Two inductive switches on a robot track's carriage must pass over a steel trip plate near each end of the travel. One bracket holds both; we build 120 tracks a year.

Origin between two M6 threads in the underside of the carriage shelf, which are at y = ±22; x is positive outward, z up. The switches stand upright and look down. Their axes are at x = -72 and -108, y = -2. The trip plate's top passes at z = -122, and the sensing gap is 2 mm. A switch has an M12 x 1 thread over 58 mm from its face, and two thin nuts 6 mm high.

Neighbours: a guard at y = 61, the shelf's edge at y = -52, and the rack's guard, which passes inside x = -170 at z = -44. The carriage accelerates at about 3 m/s², and coolant mist is about. The fitter sets the gap with the nuts.

The switches hang well below the shelf and to one side of its threads, so a Z of bent sheet is the direct way. It is S235, 3 mm thick and 80 mm wide, laser cut with all its holes, bent twice, and painted against the coolant mist.

The lower leg lies at z = -82 to -79, which is 38 to 41 mm above the switch faces. That is within the 58 mm of thread, with room for a nut on each side and for setting the gap. Two 12.5 mm holes take the switches.

The upper leg lies flat against the shelf and has two 6.6 mm holes. The upright between the legs stands at x = -40, clear of the screws and the nuts.

At 80 mm wide the bracket ends 21 mm short of the guard and 12 mm inside the shelf's edge. Its inner end, at x = -128, stays 42 mm from the rack's guard.

CAD program (build123d, mm):

```python
"""Switch bracket, in the carriage's coordinates: the brief's origin lies at (700, -348, 397) here, and the axes run the same way."""

import math
from typing import NamedTuple
from build123d import *

BEAM = 200
BEAM_Z = 220
BEAM_TOP = BEAM_Z + BEAM / 2
SEAT_T = 25
SHOULDER = 7
RAIL_Z = BEAM_TOP + SEAT_T - SHOULDER
BLOCK_TOP = 60
SKIM = 1
SADDLE_Z = RAIL_Z + BLOCK_TOP - SKIM
SWITCH_XS = (628, 592)
SWITCH_Y = -350
SWITCH_Z = 315
SWITCH_SPOTS = [(x, SWITCH_Y) for x in SWITCH_XS]
SWITCH_BRACKET_XS, SWITCH_BRACKET_YS, SWITCH_BRACKET_T = (572, 660, 720), (-388, -308), 3
PITCH = {4: 0.7, 5: 0.8, 6: 1, 8: 1.25, 10: 1.5, 12: 1.75, 16: 2, 20: 2.5, 24: 3}
CLEARANCE = {4: 4.5, 5: 5.5, 6: 6.6, 8: 9, 10: 11, 12: 13.5, 16: 17.5, 20: 22, 24: 26}
TAP_DRILL = {4: 3.3, 5: 4.2, 6: 5, 8: 6.8, 10: 8.5, 12: 10.2, 16: 14, 20: 17.5, 24: 21}
COUNTERBORE = {5: 10, 6: 11, 8: 15, 10: 18, 12: 20, 16: 26, 20: 36}
HAND_EDGE = 0.3
X, Y, Z = Vector(1, 0, 0), Vector(0, 1, 0), Vector(0, 0, 1)


def facing(out, origin=(0, 0, 0), across=None):
    """A plane whose z is out."""
    return Plane(origin=origin, x_dir=across or (Y if abs(out.X) > 0.9 else X), z_dir=out)


def outline(points):
    """A face through (x, y) corners; (x, y, r) rounds that corner."""
    corners, ends = [Vector(p[0], p[1]) for p in points], []
    for k, here in enumerate(corners):
        back, on = (corners[k - 1] - here).normalized(), (corners[(k + 1) % len(corners)] - here).normalized()
        r, half = points[k][2] if len(points[k]) > 2 else 0, math.radians(back.get_angle(on)) / 2
        ends.append((here + back * (r / math.tan(half)), here + (back + on).normalized() * (r / math.sin(half) - r), here + on * (r / math.tan(half))) if r else (here, None, here))
    edges = []
    for (a, middle, b), (c, _, _) in zip(ends, ends[1:] + ends[:1]):
        edges += [Edge.make_three_point_arc(a, middle, b)] if middle is not None else []
        edges += [Edge.make_line(b, c)] if (c - b).length > 1e-6 else []
    return Face(Wire(edges))


def oblong(x0, x1, y0, y1, r=0):
    return [(x0, y0, r), (x1, y0, r), (x1, y1, r), (x0, y1, r)]


def centred(w, h, r=0, x=0, y=0):
    return oblong(x - w / 2, x + w / 2, y - h / 2, y + h / 2, r)


def beside(points, by, closed=True):
    """The corners moved by that much to the left of the way that they run."""
    corners, out = [Vector(p[0], p[1]) for p in points], []
    for k, here in enumerate(corners):
        ways = [(b - a).normalized() for a, b, there in ((corners[k - 1], here, k > 0), (here, corners[(k + 1) % len(corners)], k < len(corners) - 1)) if there or closed]
        mean = (ways[0] + ways[-1]).normalized()
        moved = here + Z.cross(mean) * (by / mean.dot(ways[0]))
        out.append((moved.X, moved.Y, *points[k][2:]))
    return out


def slab(sketch, low, high, plane=Plane.XY, mode=Mode.ADD):
    """Extrudes a sketch between two heights over its plane."""
    face = outline(sketch) if isinstance(sketch, list) else sketch
    extrude(plane.offset(low) * face, high - low, dir=plane.z_dir, mode=mode)


class Fold(NamedTuple):
    """Bent sheet of one section. path: one face's corners; the metal lies to its left, from low to high over the plane."""
    path: list
    t: float
    low: float
    high: float
    plane: Plane

    def turns(self):
        ways = [Vector(b) - Vector(a) for a, b in zip(self.path, self.path[1:])]
        return [math.copysign(a.get_angle(b), a.cross(b).Z) for a, b in zip(ways, ways[1:])]


def fold(sheet):
    """The inside radius is one thickness, and the blank's edges are broken all round."""
    turns = [0, *sheet.turns(), 0]
    near = [(*p, turn and sheet.t * (1 + (turn > 0))) for p, turn in zip(sheet.path, turns)]
    far = [(*p, turn and sheet.t * (1 + (turn < 0))) for p, turn in zip(beside(sheet.path, sheet.t, closed=False), turns)]
    with BuildPart() as strip:
        slab(near + far[::-1], sheet.low, sheet.high, sheet.plane)
        low, along, high = strip.edges().group_by(Axis(sheet.plane.origin, sheet.plane.z_dir))
        tips = [along.sort_by_distance(sheet.plane.from_local_coords(side[k][:2]))[0] for side in (near, far) for k in (0, -1)]
        chamfer([*low, *high, *tips], HAND_EDGE)
    add(strip.part)


class Holes(NamedTuple):
    """Like holes, with their mouths at the points and out pointing away from the metal.

    clear, sink and tap are named by their thread; drill, ream and bore by their diameter; face clears a round seat of that diameter.
    sunk: the depth of a counterbore. over: how high the metal stands above the mouth beforehand. cast: the hole that is there already.
    lead: the chamfer that leads a bearing or seal in.
    """
    kind: str
    d: float
    at: list
    out: Vector
    depth: float
    sunk: float = 0
    through: bool = False
    over: float = 0
    cast: float = 0
    lead: float = 0

    def profile(self):
        top, bottom = self.over + 0.01, -self.depth - 0.01 * (self.through or self.kind in ("clear", "sink"))
        r = (CLEARANCE[self.d] if self.kind in ("clear", "sink") else self.d) / 2
        if self.kind == "sink":
            wall = [(1.12 * self.d + top, top), (r, r - 1.12 * self.d), (r, bottom)]
        elif self.kind == "clear" and (self.sunk or self.over):
            wall = [(COUNTERBORE[self.d] / 2, top), (COUNTERBORE[self.d] / 2, -self.sunk), (r, -self.sunk), (r, bottom)]
        elif self.lead:
            wall = [(r + self.lead + top, top), (r, -self.lead), (r, bottom)]
        else:
            wall = [(r, top), (r, bottom)]
        if self.kind == "tap" and not self.through:
            r, bottom = TAP_DRILL[self.d] / 2, bottom - 2 * PITCH[self.d]
            wall += [(r, -self.depth), (r, bottom)]
        pointed = self.kind in ("tap", "drill", "ream") and not self.through
        return [(0, top), *wall, (0, bottom - 0.6 * r * pointed)]

    def seats(self, frame=Location(), lift=0):
        """Where the screws, nuts or washers of these holes lie."""
        return [frame * facing(self.out, Vector(p) + self.out * (lift - self.sunk)).location for p in self.at]

    def threads(self):
        return [{"male": False, "d": self.d, "pitch": PITCH[self.d], "from": tuple(p), "to": tuple(Vector(p) - self.out * self.depth)} for p in self.at]


class Flat(NamedTuple):
    """A milled oblong seat about the plane's origin; the metal stood over it by that much."""
    plane: Plane
    w: float
    h: float
    over: float
    corner: float = 10


class Spigot(NamedTuple):
    """A milled face out to that diameter, on which a pilot of diameter d is left standing."""
    plane: Plane
    d: float
    outside: float
    over: float


def room(feature):
    """The solids that a feature takes away."""
    if isinstance(feature, Flat):
        return [Solid.extrude(feature.plane * outline(centred(feature.w, feature.h, feature.corner)), feature.plane.z_dir * (feature.over + 0.01))]
    if isinstance(feature, Spigot):
        return [feature.plane.location * Solid.revolve(Plane.XZ * outline(oblong(feature.d / 2, feature.outside / 2, 0, feature.over)), 360, Axis.Z)]
    hole = Solid.revolve(Plane.XZ * outline(feature.profile()), 360, Axis.Z)
    return [facing(feature.out, p).location * hole for p in feature.at]


def cut(*features):
    add([solid for feature in features for solid in room(feature)], mode=Mode.SUBTRACT)


def level(spots, z):
    return [(x, y, z) for x, y in spots]


ACROSS = Plane.XZ  # a section in x and z: heights over it run along -y


def bent(sheet, *holes):
    with BuildPart() as piece:
        fold(sheet)
        cut(*holes)
    return piece.part


SWITCH_BRACKET_SPOTS = [(SWITCH_BRACKET_XS[2] - 20, sum(SWITCH_BRACKET_YS) / 2 + y) for y in (-22, 22)]
SWITCH_BRACKET = Fold([(SWITCH_BRACKET_XS[0], SWITCH_Z), (SWITCH_BRACKET_XS[1], SWITCH_Z), (SWITCH_BRACKET_XS[1], SADDLE_Z - SWITCH_BRACKET_T), (SWITCH_BRACKET_XS[2], SADDLE_Z - SWITCH_BRACKET_T)],
                      SWITCH_BRACKET_T, -SWITCH_BRACKET_YS[1], -SWITCH_BRACKET_YS[0], ACROSS)
SWITCH_BRACKET_SCREWS = Holes("clear", 6, level(SWITCH_BRACKET_SPOTS, SADDLE_Z - SWITCH_BRACKET_T), -Z, SWITCH_BRACKET_T)
SWITCH_HOLES = Holes("drill", 12.5, level(SWITCH_SPOTS, SWITCH_Z + SWITCH_BRACKET_T), Z, SWITCH_BRACKET_T, through=True)

result = bent(SWITCH_BRACKET, SWITCH_BRACKET_SCREWS, SWITCH_HOLES)
```
